Students will drive this 30 kg indoor robot into walls, and this part meets the wall first. It is joined for good to the front edge of a flat steel tray, 94 mm long and 3 mm thick, centred on x = 0, and may not rise above the tray's top face, because a lidar looks out over it. It has to take 600 N straight back at x = 0 and 100 N straight back at x = ±130 without staying bent; 200 are made a year.

The push near the end decides the section. From the tray's corner at x = 47 to the load at x = 130 is a lever of 83 mm, so 100 N gives 8.3 N m. A strip 4 mm thick and 17 high has 17 × 4² / 6 = 45 mm³, which makes 183 MPa. S235 would leave little over; S355 leaves nearly a factor of two, and it welds well to the tray.

The strip is laser-cut and folded twice, at x = ±76, with its ends swept back by 9 degrees. It is 269 mm wide in all. The upper edge is level with the tray's top, and the rest hangs below, where there is room for a weld under the tray. The corners at both ends are rounded to 5 mm, so that they are not sharp.

The model, in OpenSCAD:

```openscad
// Bumper. z = 0 is its upper edge, which is level with the tray.

$fn = 96;
eps = 0.01;

BUMPER_Y = -62;
BUMPER_T = 4;
BUMPER_H = 17;
BUMPER_KINK = 76;
BUMPER_WING = 59;
BUMPER_SWEEP = 9;
CORNER_R = 5;
BEND_STEPS = 8;

middle = BUMPER_Y + BUMPER_T / 2;
tip = [BUMPER_KINK + BUMPER_WING * cos(BUMPER_SWEEP), middle + BUMPER_WING * sin(BUMPER_SWEEP)];

// The bend has an inside radius of BUMPER_T.
bend_r = BUMPER_T * 1.5;
bend = [BUMPER_KINK - bend_r * tan(BUMPER_SWEEP / 2), middle + bend_r];

function direction(angle) = [sin(angle), -cos(angle)];

// The section of the folded sheet.
module folded() {
    across = direction(BUMPER_SWEEP) * BUMPER_T / 2;
    half = concat(
        [for (i = [0 : BEND_STEPS])
            bend + (bend_r + BUMPER_T / 2) * direction(BUMPER_SWEEP * i / BEND_STEPS)],
        [tip + across, tip - across],
        [for (i = [BEND_STEPS : -1 : 0])
            bend + (bend_r - BUMPER_T / 2) * direction(BUMPER_SWEEP * i / BEND_STEPS)]
    );
    polygon(concat(half, [for (i = [len(half) - 1 : -1 : 0]) [-half[i].x, half[i].y]]));
}

// Cuts the upper corner of the right wing's end round.
module corner_cutter() {
    translate([tip.x, tip.y, 0])
        rotate([0, 0, BUMPER_SWEEP])
            translate([-CORNER_R, 0, -CORNER_R])
                rotate([90, 0, 0])
                    linear_extrude(BUMPER_T + 2, center = true)
                        difference() {
                            square(CORNER_R + eps);
                            circle(CORNER_R);
                        }
}

module bumper() {
    difference() {
        translate([0, 0, -BUMPER_H])
            linear_extrude(BUMPER_H)
                folded();
        for (side = [0, 1])
            mirror([side, 0, 0]) {
                corner_cutter();
                translate([0, 0, -BUMPER_H])
                    mirror([0, 0, 1])
                        corner_cutter();
            }
    }
}

bumper();
```
